Two of these bring current from a feedthrough's pins to a flat heating element in vacuum; please design the one piece that serves both.

Datum: the element's upper face under the pin's axis, z up. The pin is 2.4 across and ends at z 8.9. The element is 0.5 thick there, with an eyelet 5.5 across and a 2.9 hole on the same axis. The second pin is 7 away along x and carries the other pole at 48 V. Both terminals share an opening in a ceramic plate that runs from y -4 to 6 and reaches 3.5 to the outside of each pin in x. A metal flange lies at z 14.9; two metal shields below it have holes 20 across, centred between the pins.

The current is 18.6 A. The element runs near 950 °C. It must come apart with hand tools, and no air may stay trapped. Sixty a year.

Aluminium would melt near this element and the zinc in brass would evaporate in vacuum. Nickel conducts well and can be threaded, but grade 200 grows brittle in long service above about 315 °C, as its carbon comes out as graphite. The block must therefore be made of the low-carbon grade, nickel 201, which stands the heat.

The block is 5.5 wide, which leaves 1.5 to its twin. It is 13 high, so it clears the flange by 1.9. From above, a 2.6 hole 5 deep takes 4.1 of the pin. A set screw at z 10.5 clamps the pin, and its thread needs length, so the block reaches 5 on that side of the axis and only 3 on the other. Both terminals fit the ceramic's opening with at least 0.75 to spare.

From below, an M2.5 thread 5.5 deep takes the screw that pulls the element's eyelet flat against the block. Its core hole runs on into the pin's hole, so neither end traps air.

Small and square, with holes from three sides, it is milled from bar and tumbled.

CAD program (FreeCAD, mm):

```python
"""Heater terminal. A set screw holds it on the feedthrough's pin; the element is screwed under it."""

import FreeCAD as App
import Part
from FreeCAD import Vector

CORE = {2.5: 2.05, 3: 2.5, 4: 3.3, 5: 4.2, 6: 5, 8: 6.8, 10: 8.5, 12: 10.2}  # tapping drills
HEATER_PIN_D = 2.4
TERMINAL_W = 5.5
TERMINAL_Y = (-3, 5)
TERMINAL_H = 13
TERMINAL_SCREW = 10.5


def bore(shape, d, depth, at, direction=Vector(0, 0, 1)):
    return shape.cut(Part.makeCylinder(d / 2, depth, at, direction))


terminal = Part.makeBox(
    TERMINAL_W,
    TERMINAL_Y[1] - TERMINAL_Y[0],
    TERMINAL_H,
    Vector(-TERMINAL_W / 2, TERMINAL_Y[0], 0),
)
upright = [e for e in terminal.Edges if e.BoundBox.ZLength > TERMINAL_H / 2]
terminal = terminal.makeFillet(1, upright)

terminal = bore(terminal, 2.5, 5.5, Vector(0, 0, 0))
terminal = bore(terminal, CORE[2.5], TERMINAL_H, Vector(0, 0, 0))
terminal = bore(terminal, HEATER_PIN_D + 0.2, 5, Vector(0, 0, TERMINAL_H - 5))
terminal = bore(terminal, 2.5, TERMINAL_Y[1], Vector(0, 0, TERMINAL_SCREW), Vector(0, 1, 0))

result = terminal.removeSplitter()
Part.show(result)
```
